Inside a small robot arm's turret, the left upper arm needs a fixed 3 mm axle. This piece holds it. Positions are (rearward, up) from the base axis and the floor's underside.

- Axle at (-10.5, 29). The arm's mid-plane lies 9.4 mm to the left of this piece's left face. The arm loads the axle with up to 16 N when a motor stalls.
- Floor: top at height 3, with slots for tabs 5 long and 3 thick at -13 and 19.
- Cross plates: inner faces at -18.5 and 28.5, each with a slot for a tab 5 high and 3 thick at height 8.5.
- One arm of a motor horn, 4 mm wide, lies on the floor and crosses under this piece at the base axis, up to height 4.5.
- The arm's web sweeps everything more than 12 mm from the axle, from 45° to 185° measured up from the rear.

Needed: 2,000 a year, see-through, put together by pupils with a screwdriver and a spanner.

An M3 screw drawn tight with a nut makes the axle, so the piece needs only a 3.2 mm hole there and no alignment by the pupil. The plate is cut by laser from 3 mm clear acrylic, the thickness that the four slots expect.

Two tabs go down into the floor and one into each cross plate. The piece is thus held on three sides and can't lean under the overhung load.

It fills the 47 mm between the cross plates up to height 15. From there its edges run in straight lines to a lobe of 5.5 mm radius round the axle. The lobe backs the whole nut, which is 6.4 mm across its corners, and stays well inside the 12 mm that the web leaves free.

An arch 18 mm wide bridges the motor horn. Its top is at height 6.5, which is 2 mm above the horn's arm.

The part in CadQuery (millimetres):

```python
"""Shoulder support."""

import math
import cadquery as cq

SHEET = 3                      # order it sorted to 0.1: the slots allow no more
LEAD_IN = 0.5                  # chamfer on the corners of a tab
CLEAR_D = 3.2                  # an M3 screw runs in this hole
CROSS_X = (-20, 30)
SCOOP_H = 15
SUPPORT_TAB, SUPPORT_TAB_X, SUPPORT_TAB_H = 5, (-13, 19), 8.5
SUPPORT_LOBE, SUPPORT_ARCH = 5.5, (9, 6.5)
SHOULDER = (-10.5, 29)


def polar(start, length, angle):
    return start[0] + length * math.cos(math.radians(angle)), start[1] + length * math.sin(math.radians(angle))


def bearing(a, b):
    return math.degrees(math.atan2(b[1] - a[1], b[0] - a[0]))


def tangent(point, centre, radius, hand):
    """Where a line from the point touches the circle."""
    return polar(centre, radius, bearing(centre, point) + hand * math.degrees(math.acos(radius / math.dist(point, centre))))


def tab(width, x, y, angle):
    """Stands out along its +x by one sheet."""
    half = width / 2
    return (
        cq.Workplane("XY")
        .polyline([(0, -half), (SHEET - LEAD_IN, -half), (SHEET, LEAD_IN - half), (SHEET, half - LEAD_IN), (SHEET - LEAD_IN, half), (0, half)])
        .close()
        .extrude(SHEET)
        .rotate((0, 0, 0), (0, 0, 1), angle)
        .translate((x, y, 0))
    )


front, rear = CROSS_X[0] + SHEET / 2, CROSS_X[1] - SHEET / 2
lobe_start = tangent((front, SCOOP_H), SHOULDER, SUPPORT_LOBE, -1)
lobe_end = tangent((rear, SCOOP_H), SHOULDER, SUPPORT_LOBE, 1)

support = (
    cq.Workplane("XY")
    .polyline([lobe_start, (front, SCOOP_H), (front, SHEET), (rear, SHEET), (rear, SCOOP_H), lobe_end])
    .threePointArc(polar(SHOULDER, SUPPORT_LOBE, 90), lobe_start)
    .close()
    .extrude(SHEET)
)

# bridges the base horn
arch = cq.Workplane("XY").rect(2 * SUPPORT_ARCH[0], 2 * SUPPORT_ARCH[1]).extrude(SHEET).edges("|Z").fillet(2)
support = support.cut(arch)

for x in SUPPORT_TAB_X:
    support = support.union(tab(SUPPORT_TAB, x, SHEET, -90))
support = support.union(tab(SUPPORT_TAB, front, SUPPORT_TAB_H, 180)).union(tab(SUPPORT_TAB, rear, SUPPORT_TAB_H, 0))

# a screw and nut, drawn tight here, make the stud that the left upper arm turns on
support = support.faces(">Z").workplane(origin=(*SHOULDER, 0)).hole(CLEAR_D)

result = support
```
